This part turns a hand dial's motion into the cutting height of a robotic mower. Work from the cutter's upright axis; z = 0 is the fixed flange that the part stands on.

- A ring on the flange, 43.1 mm in radius and 1.7 mm high, centres its foot. A fixed post inside has a radius of 37.7 mm.
- Above, a fixed hoop of 46.5 mm inner and 48.8 mm outer radius ends at z = 52.4. It centres the top and holds the part down.
- A pinion of 37 teeth, module 2, 20 degrees, spans z = 44 to 52, with its axis 111 mm away, 52.2 degrees counterclockwise from one of the followers, seen from above. When the followers are at the top, a gap between its teeth faces this part. It must turn twice as fast as this part.
- Two opposite followers, 10 mm wide, reach a radius of 42.4 mm. Each has a slot 4 mm high for a right-hand ramp of 90 mm lead. They travel from z = 48.5 down to 8.5.
- Stay within a radius of 80 mm.

The followers carry 15 N; a hand against the end stop puts in 2 N m. It must run dry. Unscrewing cores are not available. 100,000 a year.

A 90 mm lead needs 160 degrees for 40 mm of travel. So each follower gets a rib of just under half a turn. The two ribs never overlap in plan: the core forms their undersides, the cavity their tops, and the tool opens straight. With a full half turn, one rib starts in plan exactly where the other ends, so core and cavity slide on each other along two upright faces, 41 mm high and without taper, and gall. So each rib stops about 1.2 mm short of that at both ends. That gives these faces 3 degrees of taper, and the ribs still fill the followers' slots over their whole width.

Acetal slides dry on the followers and moulds accurate teeth. The gear has 74 teeth for the 2:1 ratio and is moulded in one piece with the sleeve. Its 2.6 mm web is stiffened by eight ribs.

The helical ribs are 3.6 mm thick, which leaves 0.4 mm of play in the slots. Their inner radius of 38 mm clears the post. At the end stop, 2 N m at the dial becomes 4 N m at the sleeve, which gives 4 x 2π / 0.09 = 280 N, or 140 N a rib. Acting 3 mm from the root over a 10 mm width, that is about 19 MPa, a third of acetal's yield strength.

A short collar above the gear runs in the hoop. A dimple near the teeth marks the timing for assembly.

The part in build123d (millimetres):

```python
"""Cam sleeve. Here z is measured from the ground, so the flange it stands on lies at z = 126; the followers lie along x."""

import math
from build123d import *

DIAL_X, DIAL_Y = 68, -47
GEAR_MODULE, PINION_TEETH, SLEEVE_TEETH = 2, 37, 74
CUTTER_Y = DIAL_Y - math.sqrt((GEAR_MODULE * (PINION_TEETH + SLEEVE_TEETH) / 2) ** 2 - DIAL_X ** 2)
DRAFT = 1
CUP_TOP = 181
ARM = (10, 13)
GUIDE_Z = 123
SLEEVE_R, RIB_R, RIB_T, LEAD, GEAR_Z, GEAR_WIDTH = 43, 38, 3.6, 90, 170, 8


def outline(points, plane=Plane.XY):
    """A face through corners (x, y) or (x, y, radius), facing along the plane's normal."""
    area = sum(a[0] * b[1] - b[0] * a[1] for a, b in zip(points, [*points[1:], points[0]]))
    face = Face(Wire.make_polygon([p[:2] for p in (points if area > 0 else points[::-1])]))
    for x, y, *radius in points:
        if radius and radius[0]:
            face = face.fillet_2d(radius[0], [face.vertices().sort_by_distance((x, y, 0))[0]])
    return plane * face


def plate(width, length, radius, at=(0, 0, 0), plane=Plane.XY):
    """A rounded rectangle about a point of the plane."""
    corners = [(at[0] + i * width / 2, at[1] + j * length / 2, radius) for i, j in ((-1, -1), (1, -1), (1, 1), (-1, 1))]
    return outline(corners, plane.offset(at[2]))


def section(*points):
    """A half section (r, z), to be turned about Z."""
    return outline(list(points), Plane.XZ)


def around(radius, count, start=0.0):
    return [(radius * math.cos(a := math.radians(start + 360 * k / count)), radius * math.sin(a)) for k in range(count)]


def cone(d, start, end, at=(0, 0), draft=0.5, plane=Plane.XY):
    """A round post or hole, d across at start, that narrows by its draft toward end."""
    place = Plane(plane.from_local_coords((*at, start)), plane.x_dir, plane.z_dir * math.copysign(1, end - start))
    height = abs(end - start)
    return Solid.make_cone(d / 2, d / 2 - height * math.tan(math.radians(draft)), height, place) if draft else Solid.make_cylinder(d / 2, height, place)


def prism(face, height, draft=DRAFT):
    """A face drawn along its normal (against it, if height is negative), narrowing by its draft."""
    return Solid.extrude_taper(face, face.normal_at() * height, draft) if draft else Solid.extrude(face, face.normal_at() * height)


def cut(*tools):
    add([t for tool in tools for t in (tool if isinstance(tool, list) else [tool])], mode=Mode.SUBTRACT)


def grow(*tools):
    add([t for tool in tools for t in (tool if isinstance(tool, list) else [tool])])


def turned(solid, count, start=0.0):
    return [Rot(0, 0, start + 360 * k / count) * solid for k in range(count)]


RIB_Z = CUP_TOP - ARM[1] / 2  # where the helical ribs pass through the followers' slots, at the top of their travel


def gear_outline(teeth, z, start=0.0):
    """Involute teeth of 20 degrees, with backlash for moulded wheels; a tooth points along start."""
    pitch = GEAR_MODULE * teeth / 2
    base, tip, root = pitch * math.cos(math.radians(20)), pitch + GEAR_MODULE, pitch - 1.25 * GEAR_MODULE
    involute = lambda r: math.tan(a := math.acos(min(base / r, 1))) - a
    half = lambda r: (math.pi * GEAR_MODULE / 2 - 0.15) / (2 * pitch) + involute(pitch) - involute(r)
    edges = []
    for k in range(teeth):
        at = lambda r, way, step=0: (r * math.cos(a := math.radians(start) + 2 * math.pi * (k + step) / teeth + way * half(r)), r * math.sin(a), z)
        edges += [Edge.make_three_point_arc(at(root, -1), at(pitch, -1), at(tip, -1)), Edge.make_line(at(tip, -1), at(tip, 1)),
                  Edge.make_three_point_arc(at(tip, 1), at(pitch, 1), at(root, 1)), Edge.make_line(at(root, 1), at(root, -1, 1))]
    return Face(Wire(edges))


MESH_ANGLE = math.degrees(math.atan2(DIAL_Y - CUTTER_Y, DIAL_X))


def ramps(low, high, radii=(30, 50)):
    """Two half turns of a right-hand helix, between heights measured from the middle of the ribs, and a wedge for each that shortens the ribs."""
    over = math.degrees(5.2 / SLEEVE_R) + 3
    z = RIB_Z + LEAD * (over - 180) / 360
    path = Wire([Edge.make_helix(LEAD, LEAD / 2, SLEEVE_R, (0, 0, z))])
    ramp = Solid.sweep(section((radii[0], z + low), (radii[1], z + low), (radii[1], z + high), (radii[0], z + high)), path, is_frenet=True)
    # Core and cavity meet between the ribs' ends, on faces that the wedges lean by 3 degrees
    way, middle = math.copysign(1, low + high), z + LEAD / 4
    wedge = prism(outline([(0, middle), (way, middle), (way, middle + 40 * way), (-40 * way * math.tan(math.radians(3)), middle + 40 * way)], Plane.YZ.offset(RIB_R - 3)), 12, 0)
    return turned(ramp, 2, over) + turned(wedge, 2, over)


def timing_mark(radius, angle):
    """The dimples of this gear and its pinion face each other when the followers are at the top of their travel."""
    return cone(3, GEAR_Z + GEAR_WIDTH, GEAR_Z + GEAR_WIDTH - 0.6, around(radius, 1, angle)[0], 30)


foot, top, web = GUIDE_Z + 3.1, CUP_TOP, GEAR_Z + GEAR_WIDTH
rim = GEAR_MODULE * SLEEVE_TEETH / 2 - 5.5
with BuildPart() as sleeve:
    extrude(gear_outline(SLEEVE_TEETH, GEAR_Z, MESH_ANGLE), GEAR_WIDTH, (0, 0, 1))
    cut(cone(2 * rim, GEAR_Z, web - 2.6, draft=1))
    grow(cone(2 * SLEEVE_R + 6.6, web - 1, foot), cone(2 * SLEEVE_R + 6.2, web, top), turned(prism(plate(rim - SLEEVE_R, 1.8, 0.4, ((rim + SLEEVE_R) / 2 + 1.5, 0, web - 1)), 2 - GEAR_WIDTH), 8, 22.5))
    cut([ramp & cone(2 * SLEEVE_R + 1, foot - 1, top + 1) for ramp in ramps(-60, -RIB_T / 2)], [ramp & cone(2 * SLEEVE_R + 1, top + 1, foot - 1) for ramp in ramps(RIB_T / 2, 60)])
    cut(cone(2 * RIB_R, foot - 1, top + 1, draft=0), timing_mark(rim - 3, MESH_ANGLE))

result = sleeve.part
```
